A guarded robot cell has a horizontal member at waist height on its left and right sides. It ties the front post to the rear post and carries the switches of the two doors above it.

- Posts: 101.6 square, with 1396.8 between their facing sides.
- Switch seat: 840 above the floor. The doors begin at 844, and a panel below ends at 735.
- Two switches, each 30 x 70, lie lengthwise. Their centres are 50 either side of mid-length and 40 in from the posts' outer face. Each has two M5 screws, 48 apart along the member.
- Nothing may stand out past the posts' outer face.
- Load: up to 350 N m at each end, reversing, when the robot makes an emergency stop.
- Dry indoor hall. 80 a year.

The ends meet 101.6 square posts, so I saw the rail from the same S235 tube, with a 4.76 wall. It welds on all round with its faces flush, and the shop stocks one section fewer. Strength is no issue: the section modulus is about 55,000 mm³, and 350 N m gives 6 MPa. The length is the clear distance, 1396.8, cut square.

A loose nut can't be held inside a closed tube. The wall takes almost six turns of M5, so the switch screws go straight into it. The four threads lie 26 and 74 either side of the middle and 10.8 outward of the centre line. That pattern is the same from both ends, so one rail turned round serves the other side of the cell. The threads are drilled in a jig, and the rail is powder coated after welding.

CAD program (FreeCAD, mm):

```python
"""Waist rail, drawn about its middle: x toward the posts' outer face, y along the rail, z up. The switch seat, 840 above the floor, is its top at z = 50.8."""

import FreeCAD as App
import Part
from FreeCAD import Vector

Z = Vector(0, 0, 1)
SIDES = (-1, 1)
WIDTH = 1700
DEPTH = 1600
TUBE = 101.6
FRAME_TUBE = dict(w=TUBE, h=TUBE, wall=4.76, r=7)
POST_X = (WIDTH - TUBE) / 2
CLEAR_Y = DEPTH / 2 - TUBE
DOOR_DEPTH = 25
LATCH = (30, 70, 25)
LATCH_Y = 50
LATCH_HOLE = 24


def drill(piece, holes):
    """Cuts a list of holes into the open part; threads are plain, at the major diameter."""
    tools = [Part.makeCylinder(d / 2, depth, at, along) for at, along, d, depth in holes]
    return piece.cut(tools)


def rounded_bar(w, h, r, span):
    start, end = span
    bar = Part.makeBox(w, end - start, h, Vector(-w / 2, start, -h / 2))
    return bar.makeFillet(r, [e for e in bar.Edges if e.BoundBox.YLength > 1])


WALL = FRAME_TUBE["wall"]
HALF = TUBE / 2
LATCH_X = WIDTH / 2 - DOOR_DEPTH - LATCH[0] / 2
LATCH_HOLES = [(Vector(LATCH_X - POST_X, sy * LATCH_Y + s * LATCH_HOLE, HALF), -Z, 5, WALL) for sy in SIDES for s in SIDES]

span = (-CLEAR_Y, CLEAR_Y)
w, h, r = FRAME_TUBE["w"], FRAME_TUBE["h"], FRAME_TUBE["r"]
piece = rounded_bar(w, h, r, span).cut(rounded_bar(w - 2 * WALL, h - 2 * WALL, r - WALL, span))

result = drill(piece, LATCH_HOLES)
Part.show(result)
```
